The feeder's carrier brings a hanging shaft under a gripper, then sinks and withdraws. Design the carrier; two a year.

Datum: the end of the feeder's plate at its underside, x forward, y = 0 on the plate's middle. Four M6 threads are at x = -18 and -58, y = ±30. The shaft is 44 mm, up to 5 kg, and hangs by a 52 mm collar. Its axis must be at x = 215, y = -120, with the collar's underside at z = -63.

Gripper fingers close above, with their undersides at z = -53.5. Once they hold the shaft, the feeder sinks 10 mm and goes back 200 mm in -x while the shaft stays put. On the way in, at 150 mm/s, the shaft must not slip off. Steel collars will rub on it all day. Drawn back, the carrier's rear end runs between two guide blocks, whose inner sides are at y = ±58, and over a lug 40 mm wide at y = 0, whose top is at z = -7.5.

The shaft stays behind when the carrier withdraws, so the slot must open forward. It is 46 mm wide for the 44 mm shaft. To keep the collar from sliding out, it sits in a pocket of 52.4 mm, 3 mm deep, and is free only once the feeder has sunk.

The blade is 6 mm sheet, so its top is 6.5 mm below the fingers. Two 45° bends bring it down from the plate. I chose S355, laser cut flat, bent, stress-relieved, then milled for the pocket, which puts the pocket true to the finished shape. Three 6.6 mm holes hold the blade down for that cut. After the milling the carrier is nitrocarburised, which gives it a hard skin and slows rust too. Zinc plating keeps rust off but is too soft here: the collars would soon rub through its 0.01 mm or so in the pocket, and then wear the S355. The stress relief comes before the milling, so that the heat of nitrocarburising, about 580 °C, doesn't move the bends and the pocket with them.

The neck is 100 mm wide, from y = -55 to 45, so it clears the nearer guide block by 3 mm; its underside passes 1.5 mm above the lug. At the plate's end, 49 N x 215 mm gives about 18 MPa. Under the shaft's weight its seat sags by roughly 0.6 mm: 0.5 mm from bending and 0.1 mm from twist.

The model, in CadQuery:

```python
"""Tongue, nitrocarburised after milling. The sizes count from the station's datum. The solid's origin is the tongue's middle, at x = 132.5, y = -67.5, z = -33 from the brief's datum; the axes run the same way."""

import math
import cadquery as cq

CLEARANCE = 6.6  # M6, ISO 273, medium
LEAD_IN = 0.5


def about(middle, size):
    return middle - size / 2, middle + size / 2


WORK_Y = -420  # the vertical working line stands at x = 0
PART_R = 22
COLLAR_D = 52
GRIPPER_X = -385
HOIST_Y = -300
X0, X1 = -670, -265
Y0, Y1 = WORK_Y - 60, -255
Z0, Z1 = 1496.5, 1562.5
TONGUE_T, TONGUE_R, TONGUE_KNEE, TONGUE_ANGLE, TONGUE_NECK, TONGUE_SHOULDER, TONGUE_SLOT = 6, 8, -575, 45, 100, -475, 2 * PART_R + 2
TONGUE_SCREWS = [(x, y) for x in (X0 + 12, X0 + 52) for y in about(HOIST_Y, 60)]
POCKET_D, POCKET_DEPTH = COLLAR_D + 0.4, 3  # the collar can't leave it until the feeder sinks
POCKET = (GRIPPER_X, WORK_Y, Z0 + TONGUE_T)
TONGUE_HOLES = [(-55, 0), (45, -42), (45, 42)]  # hold the blade down while its pocket is milled


def outline(corners):
    """A sketch of an outline. A corner is (u, v), or (u, v, radius)."""
    points = [corner[:2] for corner in corners]
    sketch = cq.Sketch().polygon(points + points[:1])
    for u, v, radius in (corner for corner in corners if len(corner) == 3):
        sketch = sketch.reset().vertices(cq.selectors.NearestToPointSelector((u, v, 0))).fillet(radius)
    return sketch.reset()


def tongue_plan():
    """The tongue seen from above."""
    neck, shoulder, seat = Y1 - TONGUE_NECK, TONGUE_SHOULDER, GRIPPER_X - TONGUE_SLOT / 2
    near, far = about(WORK_Y, TONGUE_SLOT)
    return [(X0, Y1, 3), (X0, neck, 3), (shoulder, neck, 10), (shoulder, Y0, 20), (X1, Y0, 10),
            (X1, near, 10), (seat, near, 20), (seat, far, 20), (X1, far, 10), (X1, neck, 10), (shoulder + 40, Y1, 20)]


t, r = TONGUE_T, TONGUE_R
foot = TONGUE_KNEE + (Z1 - Z0 - t) / math.tan(math.radians(TONGUE_ANGLE))
lag = t * math.tan(math.radians(TONGUE_ANGLE / 2))
profile = [(X0, Z1), (X0, Z1 - t), (TONGUE_KNEE - lag, Z1 - t, r), (foot - lag, Z0, r + t),
           (X1, Z0), (X1, Z0 + t), (foot, Z0 + t, r), (TONGUE_KNEE, Z1, r + t)]

piece = cq.Workplane("XZ", origin=(0, Y1, 0)).placeSketch(outline(profile)).extrude(Y1 - Y0)
plan = cq.Workplane("XY", origin=(0, 0, Z0 - 1)).placeSketch(outline(tongue_plan())).extrude(Z1 - Z0 + 2)

pocket = (
    cq.Workplane("XZ", origin=POCKET)
    .polyline([(0, 0), (POCKET_D / 2 + LEAD_IN, 0), (POCKET_D / 2, -LEAD_IN), (POCKET_D / 2, -POCKET_DEPTH), (0, -POCKET_DEPTH)])
    .close()
    .revolve(360, (0, 0, 0), (0, 1, 0))
)
holes = cq.Workplane("XY", origin=POCKET).pushPoints(TONGUE_HOLES).circle(CLEARANCE / 2).extrude(2 * t, both=True)
screws = cq.Workplane("XY", origin=(0, 0, Z1)).pushPoints(TONGUE_SCREWS).circle(CLEARANCE / 2).extrude(-t)

result = (
    piece.intersect(plan)
    .cut(pocket)
    .cut(holes)
    .cut(screws)
    .translate((-(X0 + X1) / 2, -(Y0 + Y1) / 2, -(Z0 + Z1) / 2))
)
```
